One of two halves, split at the middle plane, that form the first segment of a robot thumb round its servo; 200 a year. From the base pivot (u toward the pads, v along the thumb), the servo's case fills u -14.6 to 10.2 and v 13 to 46, out to 5.4 mm from the middle plane, and shifts by up to 0.9 mm toward the back and 3.1 mm toward the base as the thumb bends, and a moving link lies beside it from 5.6 to 6.8 mm, so the pad side must stay open and the half may reach 10 mm out. A 2.49 mm pin with a head 3.5 mm wide and 0.7 mm high, and a 2.52 mm press band 1.4 mm long under it, sits at (0, 0), and another at (6.5, 50.3) together with an M1.6 screw at (3.2, 45.6) holds a 1.5 mm cheek plate flush on the outside; the pad's carrier has 5 mm round lugs at (3.4, 13.3) and (-3.8, 31.5), 7.1 to 8.3 mm out, to be held without screws. With the thumb gripping and pushed sideways at once, the base pin loads this half with up to 130 N.

The half is a tray: shaped outside from a block of 6061, then turned over and hollowed. Its inside lies 7.1 mm from the middle plane, so the moving link has 0.3 mm to spare, and its outside at 9.5 mm.

That makes a 2.4 mm flank. With the base pin's head sunk by 0.7 mm, 1.7 mm of wall is left. The pin's press band reaches 1.4 mm into it, and the hole's 0.2 mm lead-in leaves 1.2 mm of that to hold the pin: 130 N / (2.5 × 1.2) = 43 MPa. The back is closed by a wall of about 0.9 mm, which only covers the servo.

The cheek plate is let in by 1.5 mm, and the flank would then be 0.9 mm thick just where a pin and a thread need metal. A boss on the inside brings it back to 2.4 mm there.

Two round pockets, 5.1 mm wide, take the carrier's lugs and end 1.2 mm below the outer face. Once both halves are closed the lugs can't get out, so the pad needs no screws.

The model, in CadQuery:

```python
"""Thumb rear half."""

from math import acos, atan2, cos, degrees, dist, radians, sin
import cadquery as cq

PIVOT = 2.5  # reamed in line through both walls of every main pivot
PLAY = 0.1  # by which the lugs' pockets are wider than the lugs
HOLE_LEAD_IN = 0.2  # on holes under 3 mm
HEAD_SEAT = 3.7  # takes the base pin's head
THUMB_HALF, THUMB_ROOM, THUMB_BACK_R, THUMB_WALL = 9.5, 7.1, 6, 0.9
CHEEK_T, HEAD_SINK, BEVEL = 1.5, 0.7, 0.35
CHEEK_PIN, CHEEK_SCREW = (6.5, 50.3), (3.2, 45.6)
SIDE_LINK_Y = 5.6
FIRST_BACK = [(-14.8, -5), (-17.3, 28), (-15.3, 58)]
FIRST_PAD_EDGE = [(7.3, 8.6), (-3.6, 32.3, 8), (0.2, 39.2), (9.4, 48)]
FIRST_PAD_SKIN, CARRIER_LUGS, CARRIER_LUG_D = 1.2, [(3.4, 13.3), (-3.8, 31.5)], 5  # the carrier's lugs are shut in between the halves


def polar(r, angle, origin=(0, 0)):
    return origin[0] + r * cos(radians(angle)), origin[1] + r * sin(radians(angle))


THUMB_SEAT = THUMB_HALF - HEAD_SINK


def side_view(y=0):
    """The thumb's side view (x, z), y from its middle plane; negative extrusions run outwards, to +y."""
    return cq.Workplane("XZ", origin=(0, y, 0))


def lobes(y0, y1, *circles):
    """A plate from y0 to y1; its outline runs anticlockwise, tangent, round circles (u, v, r)."""
    pairs = list(zip(circles, circles[1:] + circles[:1]))
    normals = [degrees(atan2(b[1] - a[1], b[0] - a[0]) - acos((a[2] - b[2]) / dist(a[:2], b[:2]))) for a, b in pairs]
    sketch = side_view(y0).moveTo(*polar(circles[0][2], normals[0], circles[0]))
    for (a, b), come, go in zip(pairs, normals, normals[1:] + normals[:1]):
        sketch = sketch.lineTo(*polar(b[2], come, b))
        if b[2]:
            turn = (go - come) % 360
            sketch = sketch.threePointArc(polar(b[2], come + turn / 2, b), polar(b[2], come + turn, b))
    return sketch.close().extrude(y0 - y1)


def ridge(arc, reach, half, radius, inset=0):
    """A thumb body between flat flanks: from a curved edge, rounded on both sides, to x = reach."""
    arc = [(u + inset, v) for u, v in arc]
    return (
        side_view()
        .moveTo(*arc[0])
        .threePointArc(arc[1], arc[2])
        .lineTo(reach, arc[2][1])
        .lineTo(reach, arc[0][1])
        .close()
        .extrude(half, both=True)
        .edges("%CIRCLE")
        .fillet(radius)
    )


def bevelled(*corners):
    """A plate as thick as half the thumb, bevelled on its flank; a corner's third number is its radius."""
    plate = side_view().polyline([c[:2] for c in corners]).close().extrude(-THUMB_HALF)
    for u, v, *radius in corners:
        if radius:
            corner = cq.selectors.NearestToPointSelector((u, THUMB_HALF / 2, v))
            plate = plate.edges(corner).fillet(radius[0])
    return plate.faces(">Y").edges().chamfer(BEVEL)


room = ridge(FIRST_BACK, 16, THUMB_ROOM, 4, THUMB_WALL)
half = ridge(FIRST_BACK, 14, THUMB_HALF, THUMB_BACK_R).cut(room)
half = half.union(lobes(SIDE_LINK_Y, THUMB_ROOM + 1, (*CHEEK_SCREW, 2), (*CHEEK_PIN, 2.4)))
half = half.intersect(
    bevelled((-19, 3), (-12, -3.2, 4), (2, -3.8, 6), (8.2, 3.5, 7), *FIRST_PAD_EDGE, (9.8, 53, 2.5), (3.5, 52.8), (1, 49.4, 2), (-7.6, 49.7, 7),
             (-13, 53.4, 6), (-19, 55.8))
)

cheek_y = THUMB_HALF - CHEEK_T
half = half.cut(lobes(cheek_y, 12, (-2.1, 60, 0), (-0.7, 40.9, 1.1), (14, 52, 0), (14, 60, 0)))
half = half.cut(side_view(cheek_y).polyline([(-0.7, 39.8), (3, 38), (16, 52), (0, 52)]).close().extrude(cheek_y - 12))
half = half.cut(side_view().pushPoints(CARRIER_LUGS).circle((CARRIER_LUG_D + PLAY) / 2).extrude(FIRST_PAD_SKIN - THUMB_HALF))

# the base pin's hole, the chamfer at its mouth, and the counterbore above
pin = (
    cq.Workplane("XY")
    .polyline([
        (0, 0),
        (PIVOT / 2, 0),
        (PIVOT / 2, THUMB_SEAT - HOLE_LEAD_IN),
        (PIVOT / 2 + HOLE_LEAD_IN, THUMB_SEAT),
        (HEAD_SEAT / 2, THUMB_SEAT),
        (HEAD_SEAT / 2, 12),
        (0, 12),
    ])
    .close()
    .revolve(360, (0, 0, 0), (0, 1, 0))
)
half = half.cut(pin)
half = half.cut(side_view().moveTo(*CHEEK_PIN).circle(PIVOT / 2).extrude(-THUMB_SEAT))
half = half.cut(side_view().moveTo(*CHEEK_SCREW).circle(1.6 / 2).extrude(-12))

result = half
```
